A fitter who changes the elbow motor of a robot first unscrews two plugs at its tail. This cover closes the place and gives him access.

Datum: the motor's axis at the joint plane, distances outward.

- The elbow ends in a round face, 162 mm outside and 141 mm inside, with four M4 threads on a 150 mm circle at 45°.
- The motor's tail, 78 mm across, stands 10 mm out.
- An angled plug on the axis reaches 34 mm out.
- A second one, 59 mm off the axis and midway between two threads, reaches 39 mm out; its nut is 22 mm across.
- Both leads turn back into the elbow.
- The elbow swings in the open: expect knocks, dust and splash (IP54).
- 300 a year.

Everything inside is grouped round one axis, so the cap is a plain round dome. It is sand-cast in A356 round a single core; a die would not pay for 300 pieces.

The outer plug sets the width. Its nut reaches 59 + 11 = 70 mm from the axis. A 4.5 mm wall inside the elbow's own 162 mm outline leaves about 6 mm there, so the cap need not be wider than its joint. It is 70 mm deep, which leaves 31 mm over the central plug, and its large roundings glance off what it touches.

Four M4 x 20 screws sit in notches open to the rim, with their heads 12 mm above the joint, which leaves 8 mm for the threads. Inside, the notches form bosses at 45°, and the outer plug lies between two of them. The joint face is milled flat for a bead of gasket; apart from the screws' seats, the other faces stay as cast and are painted.

The model, in CadQuery:

```python
"""Elbow cap. The motor's axis is x, which points outward; the joint plane lies at x = 123."""

import math
import cadquery as cq

STOCK = 3  # on cast faces that are machined
ELBOW_END = 123
ELBOW_BARREL = 162
ELBOW_CAP_ROWS = [(81, ELBOW_END - STOCK, 0), (79.5, 168, 24), (52, 190, 20), (0, 193, 0)]  # radius, level, rounding
BOLT_PCD = 150
BOLT_SEAT = ELBOW_END + 12
WELL_TOP = ELBOW_CAP_ROWS[-1][1] + 5
COVER_WALL = 4


def spun(rows):
    """Revolves a profile of (radius, level, rounding) about the x axis, with its two middle corners rounded."""
    start = (rows[0][1], 0)
    profile = (
        cq.Sketch()
        .polygon([start, *[(x, r) for r, x, _ in reversed(rows)], start])
        .vertices(">>X[1]")
        .fillet(rows[1][2])
        .reset()
        .vertices(">>X[-2]")
        .fillet(rows[2][2])
        .reset()
    )
    return cq.Workplane("XY").placeSketch(profile).revolve(360, (0, 0, 0), (1, 0, 0))


def at_bolts(level):
    return cq.Workplane("YZ", origin=(level, 0, 0)).polarArray(BOLT_PCD / 2, 45, 360, 4)


def notch(half, grown=0):
    """The outline of a screw well, open toward +x, moved outward all round by grown."""
    slope = 3 / (40 + half)
    left, right = -half - grown, 40 + grown
    near, far = (half + slope * (x + half) + grown * math.hypot(1, slope) for x in (left, right))
    return (
        cq.Sketch()
        .polygon([(left, -near), (right, -far), (right, far), (left, near), (left, -near)])
        .vertices("<X")
        .fillet(half - 0.5 + grown)
        .reset()
        .vertices(">X")
        .fillet(2 + grown)
        .reset()
    )


def screw_wells(floor, half):
    """Cast notches in a cap for its screw heads, open toward its rim, or the bosses round them."""
    height = WELL_TOP - floor
    top = notch(half, height * math.tan(math.radians(2))).moved(cq.Location(cq.Vector(0, 0, height)))
    well = cq.Workplane("XY").placeSketch(notch(half), top).loft(ruled=True).val()
    return at_bolts(floor).eachpoint(lambda loc: well.moved(loc), True)


body = spun(ELBOW_CAP_ROWS).cut(screw_wells(BOLT_SEAT + 2, 8))

room_rows = [(max(r - 4.5, 0), x - 1 - 1.2 * k, max(rounding - 4, 0)) for k, (r, x, rounding) in enumerate(ELBOW_CAP_ROWS)]
room = spun(room_rows).cut(screw_wells(ELBOW_END - 8, 8 + COVER_WALL))

cap = body.cut(room)

# joint face
cap = cap.cut(cq.Workplane("YZ", origin=(ELBOW_END, 0, 0)).circle((ELBOW_BARREL + 30) / 2).extrude(-4.5))

# holes for M4 and seats of the M4 heads
cap = cap.cut(at_bolts(ELBOW_END - 1).circle(4.5 / 2).extrude(18))
cap = cap.cut(at_bolts(BOLT_SEAT).circle(8 / 2).extrude(5))

result = cap
```
